A flight controller sits open on top of our quadcopter, and it needs a roof against knocks, crash debris and careless hands. The roof stands on three M3 posts, 25 mm above the deck. From the hub centre, nose toward -y, they are at (0, -38) and (±14.5, 30).

Boards are up to 50 x 50 mm, centred on (0, -3), and should be covered fully. They get warm, so air has to pass. There is no load in flight beyond the part's own weight and the motors' shaking. It is the highest part of the craft, so keep it thin and light. 3,000 a year, for outdoor use; the price of the whole kit is tight.

Thin, light and cheap at 3,000 a year means a flat routed plate rather than a moulded hood with its own tool. It is 2 mm phenolic laminate, 94 by 76 mm, which overhangs a 50 mm board all round.

The front edge is a single arc that runs round the front post. The back tapers toward the two rear posts, and the four corners of that taper are rounded by 12 mm, the two at the ends of the arc by 20 mm, so nothing sharp catches a hand.

Ten rows of cross slots, 3 mm wide at 6.2 mm pitch, let warm air out and take off mass. They leave 3.2 mm bars, and the gaps are narrow enough to keep fingers off the board. The rows grow from 38 mm at the ends to 86 mm in the middle, following the outline, so a closed rim remains. Three 3.4 mm holes take the post screws.

A solid spine 16 mm wide parts all ten rows in the middle, from the front post to the back edge, against a careless hand. Without it, only 4 mm of rim at each side of the 86 mm rows would join front and back, 5.3 mm³ of section modulus in all. A hand that pushes on the middle with 50 N bends the 68 mm between front and rear posts with about 770 N mm there, which would make 145 MPa in the rim; phenolic laminate breaks at 100 to 135 MPa. The spine alone bears that push at about 72 MPa, and adds little more than a gram.

The part in CadQuery (millimetres):

```python
"""Cover."""

import cadquery as cq

SHEET = 2
SLOT_W = 3  # vents
M3_HOLE = 3.4
COVER_POSTS = [(0, -38), (14.5, 30), (-14.5, 30)]
COVER_HALF_W, COVER_FRONT, COVER_BACK = 47, -42, 34
COVER_SIDE, COVER_BACK_HALF_W = (-14, 15), 27
COVER_SIDE_R, COVER_BACK_R = 20, 12
COVER_SLOTS, COVER_SLOT_PITCH, COVER_SLOT_Y = (38, 57, 77, 86, 86, 86, 86, 77, 57, 38), 6.2, -3.5
COVER_SPINE = 16  # parts each row of slots, and bears the push of a hand


def both_sides(points):
    """Points of the right half, then their mirror images in reverse order."""
    return [*points, *((-x, y) for x, y in reversed(points) if x)]


front, back = COVER_SIDE
cover = (
    cq.Workplane("XY")
    .moveTo(-COVER_HALF_W, front)
    .threePointArc((0, COVER_FRONT), (COVER_HALF_W, front))
    .polyline(both_sides([(COVER_HALF_W, back), (COVER_BACK_HALF_W, COVER_BACK)]), includeCurrent=True)
    .close()
    .extrude(SHEET)
)
cover = cover.edges("|Z").edges("not <Y").fillet(COVER_BACK_R)
cover = cover.edges("|Z").edges("<Y").fillet(COVER_SIDE_R)

for k, length in enumerate(COVER_SLOTS):
    y = COVER_SLOT_Y + (k - (len(COVER_SLOTS) - 1) / 2) * COVER_SLOT_PITCH
    slots = (
        cq.Workplane("XY")
        .pushPoints(both_sides([((length + COVER_SPINE) / 4, y)]))
        .slot2D((length - COVER_SPINE) / 2, SLOT_W)
        .extrude(SHEET)
    )
    cover = cover.cut(slots)

cover = cover.faces(">Z").workplane(origin=(0, 0, 0)).pushPoints(COVER_POSTS).hole(M3_HOLE)

result = cover
```
